Dust must be kept out of a slide's carriage where a turning 12 mm ball screw, 5 mm lead and 10.05 mm groove root, with a seam 0.2 mm deep and 0.7 mm wide along the middle of its crest, enters it and where two ball tracks of about 2 mm radius run past, 21.75 mm to each side and 4 mm below the screw's axis, each with a slot 0.9 mm high at its bottom. The seal lies in a 1 mm gap between a plastic cap 43 mm wide and a steel plate, in a channel 44 mm wide. From the axis it must leave room for 6 mm bosses at 15.5 mm out and 3 mm up, for 8 mm buffer flanges at 11 mm out and 6 mm down, and for an M3 grease port 10 mm to one side and 6 mm up, which it also seals. A rubber lip runs along each side of cap and seal, in a dovetail 1.4 mm deep whose mouth lies 21 mm out; it is 6.4 mm high at the mouth, 8 mm at the floor and centred 3.5 mm up. The seal meets grease all the time, and 2,000 are needed a year.

Grease calls for NBR, and a shaped hole with raised beads calls for a mould.

A round hole would leave the screw's groove open. This one has the screw's own section: a circle of 11.6 mm cut by an 11.2 mm circle set 0.8 mm off centre. It bites 0.2 mm on crest and groove alike, and it winds through the thickness with the 5 mm lead. But these two circles alone would only touch the bottom of the 0.2 mm seam, with no bite, and dust could creep in there. So a third circle of 17.6 mm, set 3.2 mm off centre toward the groove, cuts the hole too and leaves a rounded rib opposite the groove. The rib is 0.2 mm high and, along the screw, 0.7 mm wide like the seam, and it winds with the same lead. It bites 0.2 mm in the middle of the seam, and still 0.16 mm at the edges of the seam's 0.3 mm wide bottom.

Rounded ears of 2.2 mm radius reach into the two tracks, with small noses for the slots. Elsewhere the outline follows the cap and stays 0.5 mm off the channel's walls, so it adds no drag there.

The web is only 0.9 mm thick and lies loose in the 1 mm gap, so clamping doesn't distort the wiping edges. Beads round the bosses and the port stand 1.25 mm high and are squeezed by 20%, which holds the wiper and seals the port.

CAD program (build123d, mm):

```python
"""Wiper. Drawn as moulded. The plate squeezes only its beads, which hold it at the bosses and seal the grease port.

Heights (z) count from 23 mm below the screw's axis. The cap's face lies at y = 0 and the plate's at y = 1.
"""

from math import cos, pi, radians, sin, tan
from build123d import *

def mirrored(points):
    """The points, and then their mirror images across x = 0."""
    return [*points, *((-u, v) for u, v in reversed(points) if u)]


AXIS_Z = 23
CLEARANCE = {2.5: 2.9, 3: 3.4, 4: 4.5}
GUIDE_BALL = 4
TRACK_X, TRACK_Z = 21.75, 19
WIRE_D = 0.6
WIRE_GAP = 0.05
WIRE_X, WIRE_PLAY = TRACK_X + (GUIDE_BALL + WIRE_D) / 2 + WIRE_GAP, 0.15  # in a slot along the bottom of the rail's track
SCREW_D, LEAD = 12, 5
BLOCK_L = 51
TABLE_W = 42
BLOCK_Z, BLOCK_X, BLOCK_CHAMFER = 12, 21.5, 2.5
DECK_Z = 32.5
LIP_LOW, LIP_HIGH = 23.3, 29.7
DOVETAIL_DEPTH, DOVETAIL_ANGLE = 1.4, 60  # holds the side lip
CAP_SCREWS = mirrored([(15.5, 26)])
CAP_T = 8.5
CAP_CHAMFER = 2
WIPER_T = 1
PORT = (-10, 29)
WIPER_WEB, WIPER_BITE = 0.9, 0.2  # it bites on the tracks, and on the screw's crest and groove
WIPER_HOLE, WIPER_OFFSET = 11.2, 0.8  # the arc that follows the groove
RIB_ARC, RIB_OFFSET = 17.6, 3.2  # the flatter arc opposite, which leaves a rib for the seam in the screw's crest
BEAD_W, BEAD_SQUEEZE = 0.8, 0.25
BOSS_D = 6
FLANGE_PLAY = 0.2
BUFFERS = mirrored([(11, 17)])
BUFFER_FLANGE = 8
AHEAD = (0, 1, 0)
AXIS = [(0, AXIS_Z)]
HANGING = (Align.CENTER, Align.CENTER, Align.MAX)


def across(y):
    """The plane across the screw at y: sketches on it are in x and z, and its normal points toward -y, from the plate to the cap."""
    return Plane.XZ.offset(-y)


def at_y(y, points):
    return [(x, y, z) for x, z in points]


def holes(points, outward, d, depth, lead_in=0):
    """Holes into the face that looks outward."""
    with Locations(*[Plane(point, z_dir=outward) for point in points]):
        Cylinder(d / 2, depth, align=HANGING, mode=Mode.SUBTRACT)
        if lead_in:
            Cone(d / 2, d / 2 + lead_in, lead_in, align=HANGING, mode=Mode.SUBTRACT)


TRACKS, WIRE_SLOT = mirrored([(TRACK_X, TRACK_Z)]), WIRE_D + 2 * WIRE_PLAY
TABLE_X, DOVETAIL_X = TABLE_W / 2, TABLE_W / 2 - DOVETAIL_DEPTH
UNDERCUT = DOVETAIL_DEPTH / tan(radians(DOVETAIL_ANGLE))
CARRIAGE_SIDE = [(BLOCK_X - BLOCK_CHAMFER, BLOCK_Z), (BLOCK_X, BLOCK_Z + BLOCK_CHAMFER), (BLOCK_X, LIP_LOW - (BLOCK_X - TABLE_X)),
                 (TABLE_X, LIP_LOW), (DOVETAIL_X, LIP_LOW - UNDERCUT), (DOVETAIL_X, LIP_HIGH + UNDERCUT), (TABLE_X, LIP_HIGH)]
CAP_TOP = [(TABLE_X, DECK_Z - CAP_CHAMFER), (TABLE_X - CAP_CHAMFER, DECK_Z)]
CAP_OUTLINE = mirrored(CARRIAGE_SIDE + CAP_TOP)

beads = [*((p, BOSS_D + FLANGE_PLAY) for p in CAP_SCREWS), (PORT, CLEARANCE[3])]
groove_angle = 2 * pi * (BLOCK_L / 2 + CAP_T) / LEAD
with BuildPart() as wiper:
    with BuildSketch(across(WIPER_T)):
        Polygon(*CAP_OUTLINE, align=None)
        with Locations(*TRACKS):
            Circle(GUIDE_BALL / 2 + WIPER_BITE)
        with Locations(*mirrored([(WIRE_X, TRACK_Z)])):
            Circle((WIRE_SLOT + WIPER_BITE) / 2)
    extrude(amount=WIPER_WEB)
    with BuildSketch(across(WIPER_T)):
        for point, d in beads:
            with Locations(point):
                Circle(d / 2 + BEAD_W)
    extrude(amount=WIPER_T + BEAD_SQUEEZE)
    for point, d in [*beads, *((p, BUFFER_FLANGE + FLANGE_PLAY) for p in BUFFERS)]:
        holes(at_y(WIPER_T, [point]), AHEAD, d, WIPER_T + BEAD_SQUEEZE)

    # The hole has the screw's section and winds with its lead, so that it wipes crest, seam and groove
    with BuildSketch(across(0), mode=Mode.PRIVATE) as section:
        with Locations(*AXIS):
            Circle(SCREW_D / 2 - WIPER_BITE)
            with Locations((-WIPER_OFFSET * sin(groove_angle), -WIPER_OFFSET * cos(groove_angle))):
                Circle(WIPER_HOLE / 2, mode=Mode.INTERSECT)
            with Locations((RIB_OFFSET * sin(groove_angle), RIB_OFFSET * cos(groove_angle))):
                Circle(RIB_ARC / 2, mode=Mode.INTERSECT)
    add(Solid.extrude_linear_with_rotation(section.sketch.face(), (0, 0, AXIS_Z), (0, 2 * WIPER_T, 0), 720 * WIPER_T / LEAD), mode=Mode.SUBTRACT)

result = wiper.part
```
